Needed: the air-moving rotor of a household fan, at least 30 m³ a minute at 1,350 rpm, 100,000 a year. Measure z forward along the shaft from the head's tilt axis.

- Shaft: 8 mm, turning anticlockwise seen from the front. A 3 mm cross pin, 14 mm long, at z = 14 mm carries about 0.3 N m.
- An M8 nut clamps from the front on a face at z = 33 mm, over a 13 mm circle.
- The motor reaches forward: 38 mm radius to z = 3 mm, and a bearing boss of 13 mm radius to z = 8 mm. It needs cooling air drawn through it.
- Guard: front spokes begin at z = 40 mm; behind z = 35 mm, columns in the rim come in to 242 mm radius; a cover behind lies at z = −30 mm. Stay 5 mm clear of these.
- It must run true and be cheap to balance.

Five blades reach 228 mm radius, at least 14 mm inside the columns. They advance about 0.2 m a turn over a ring of 0.155 m², so 0.2 × 1,350 × 0.155 = 42 m³/min without slip. That leaves a margin over 30, to be tested.

It is moulded in polypropylene. Each blade keeps within its own 72° and none overlaps the next, so two mould halves form them along the shaft, with no slides. Measured along the shaft, the blades thin from 3 mm at the hub to 2 mm at the tip; as they slope about 30° at the hub, their wall there is about 2.6 mm.

The hub is a hollow cup of 52 mm radius that takes in the front of the motor. Five 22 mm windows, 19 cm² in all, let air through the motor, and five ribs stiffen the hub's face.

The bore is 8.04 mm on the 8 mm shaft, so the rotor runs true. A slot open to the back drops over the cross pin and takes the torque; the nut only holds the hub against the pin.

The model, in FreeCAD:

```python
"""Impeller."""

import FreeCAD as App
import Part
from FreeCAD import Vector
from math import acos, atan2, cos, degrees, radians, sin, tan

WALL, DRAFT = 2.5, 0.6
SHAFT_D = 8
PIN_D = 3
PIN_L = 14
PIN_Z = 14
BLADES, BLADE_SPAN, TIP_R, TIP_CORNER, CAMBER = 5, 64, 228, 32, 0.3
BLADE_Z, BLADE_RISE, BLADE_T = (9, 8), (34, 36), (3, 2)  # middle, depth and thickness, at hub and tip
HUB_R = 52
HUB_BACK = -12
HUB_FRONT = 33
HUB_VENT_R, HUB_VENT_D, HUB_RIB_ANGLE = 33, 22, 18
HUB_BORE = SHAFT_D + 0.04  # slides closely on the 8 mm shaft, and so runs true


def polar(r, angle, z=0):
    return Vector(r * cos(radians(angle)), r * sin(radians(angle)), z)


def slope(height, angle=DRAFT):
    return height * tan(radians(angle))


def post(r, z0, z1, draft=DRAFT):
    """A round post of radius r at its tip z1, thicker toward its root z0."""
    height = abs(z1 - z0)
    root, direction = Vector(0, 0, z0), Vector(0, 0, z1 - z0)
    if draft == 0:
        return Part.makeCylinder(r, height, root, direction)
    return Part.makeCone(r + slope(height, draft), r, height, root, direction)


def rib(length, width, z0, z1):
    """A straight rib along X, of that size at its tip z1, thicker toward its root z0."""
    height = abs(z1 - z0)
    grow = slope(height)
    x, y = length / 2, width / 2
    # a wedge narrows along Y, so it is then turned upright
    body = Part.makeWedge(-x - grow, 0, -y - grow, -y, -x, x + grow, height, y + grow, y, x)
    body = body.rotated(Vector(0, 0, 0), Vector(1, 0, 0), 90 if z1 > z0 else -90)
    return body.translated(Vector(0, 0, z0))


def around(body, r=0, start_angle=0):
    """One copy of the body for each blade, evenly spaced about Z."""
    body = body.translated(Vector(r, 0, 0))
    return [
        body.rotated(Vector(0, 0, 0), Vector(0, 0, 1), start_angle + 360 / BLADES * i)
        for i in range(BLADES)
    ]


def blade_section(share, angle, skin):
    """A radial section at that share of the blade's chord: through the blade's skin, or through all that lies behind its middle."""
    along = lambda pair, r: pair[0] + (pair[1] - pair[0]) * (r - HUB_R) / (TIP_R - HUB_R)
    middle = lambda r: along(BLADE_Z, r) + along(BLADE_RISE, r) * (0.5 - share - CAMBER * share * (1 - share))
    radii = (HUB_R - 15, TIP_R + 50)
    front = [polar(r, angle, middle(r) + skin * along(BLADE_T, r) / 2) for r in radii]
    back = [polar(r, angle, middle(r) - along(BLADE_T, r) / 2 if skin else -60) for r in radii]
    return Part.makePolygon(front + back[::-1] + front[:1])


def behind_blades():
    """All that lies behind the blades and the ramps between them."""
    sections = [blade_section(k / 6, BLADE_SPAN * k / 6, False) for k in range(7)]
    blade = Part.makeLoft(sections, True, False, False, 8)
    ramp = Part.makeLoft([blade_section(1, BLADE_SPAN, False), blade_section(0, 360 / BLADES, False)], True, True)
    sectors = around(blade) + around(ramp)
    return sectors[0].multiFuse(sectors[1:])


def tip_corner(edge, side):
    """Three points of the round corner between an edge of the blade and its tip, from edge to tip.

    The side is 1 where the blade lies outside the circle of that edge, -1 where it lies inside.
    """
    circle = Part.Arc(*edge).toShape().Curve
    center = circle.Center
    reach = circle.Radius + side * TIP_CORNER
    inner_r = TIP_R - TIP_CORNER
    turn = acos((inner_r**2 + center.Length**2 - reach**2) / (2 * inner_r * center.Length))
    middle = polar(inner_r, degrees(atan2(center.y, center.x) - turn))
    on_edge = center + (middle - center) * (circle.Radius / reach)
    on_tip = middle * (TIP_R / inner_r)
    outward = (on_edge + on_tip) * 0.5 - middle
    return on_edge, middle + outward * (TIP_CORNER / outward.Length), on_tip


def make_blade():
    waist = (HUB_R + TIP_R) / 2
    root_r = HUB_R - 1.5
    trailing = polar(root_r, 5), polar(waist, 2), polar(TIP_R, 6)
    leading = polar(TIP_R, BLADE_SPAN - 0.5), polar(waist, BLADE_SPAN - 6), polar(root_r, BLADE_SPAN - 4)
    corner1 = tip_corner(trailing, -1)
    corner2 = tip_corner(leading, 1)[::-1]
    arcs = [
        (trailing[0], trailing[1], corner1[0]),
        corner1,
        (corner1[2], polar(TIP_R, (BLADE_SPAN - 0.5 + 6) / 2), corner2[0]),
        corner2,
        (corner2[2], leading[1], leading[2]),
        (leading[2], polar(root_r, (BLADE_SPAN - 4 + 5) / 2), trailing[0]),
    ]
    plan = Part.Face(Part.Wire([Part.Arc(*points).toShape() for points in arcs]))
    sections = [blade_section(k / 6, BLADE_SPAN * k / 6, True) for k in range(7)]
    skin = Part.makeLoft(sections, True, False, False, 8)
    return plan.extrude(Vector(0, 0, 100)).translated(Vector(0, 0, -40)).common(skin)


def make_impeller():
    impeller = post(HUB_R - 0.5, HUB_BACK, HUB_FRONT)
    impeller = impeller.makeFillet(4, [e for e in impeller.Edges if e.BoundBox.ZMin > HUB_FRONT - 1])
    # behind the blades the hub's draft is reversed
    impeller = impeller.fuse(post(HUB_R + 0.1, HUB_FRONT, HUB_BACK).common(behind_blades()))
    impeller = impeller.multiFuse(around(make_blade()))
    impeller = impeller.cut(post(HUB_R - WALL - 0.5, HUB_BACK - 1, HUB_FRONT - 3))
    impeller = impeller.fuse(post(7, HUB_FRONT - 1, PIN_Z - PIN_D))
    # The hub's ribs stir the air in front of the motor, and its windows let that air through
    ribs = around(rib(HUB_R - 8, 1.6, HUB_FRONT - 1, PIN_Z + 3), HUB_R / 2 + 2, HUB_RIB_ANGLE)
    vents = around(
        post(HUB_VENT_D / 2, HUB_FRONT - 4, HUB_FRONT, 0), HUB_VENT_R, HUB_RIB_ANGLE + 180 / BLADES
    )
    impeller = impeller.multiFuse(ribs).cut(vents)
    impeller = impeller.cut(post(HUB_BORE / 2, HUB_BACK, HUB_FRONT, 0))
    # seat of the shaft's 3 mm cross pin
    width = PIN_D + 0.2
    side = Vector(0, width / 2, 0)
    end = Vector(0, 0, (3 * PIN_D - width) / 2)
    top = Vector(0, 0, 3 * PIN_D / 2)
    slot = Part.Wire([
        Part.LineSegment(side - end, side + end).toShape(),
        Part.Arc(side + end, top, end - side).toShape(),
        Part.LineSegment(end - side, (side + end) * -1).toShape(),
        Part.Arc((side + end) * -1, top * -1, side - end).toShape(),
    ])
    seat = Part.Face(slot).extrude(Vector(2 * (PIN_L / 2 + 2), 0, 0))
    seat = seat.translated(Vector(-(PIN_L / 2 + 2), 0, PIN_Z - PIN_D))
    return impeller.cut(seat).removeSplitter()


result = make_impeller()
Part.show(result)
```
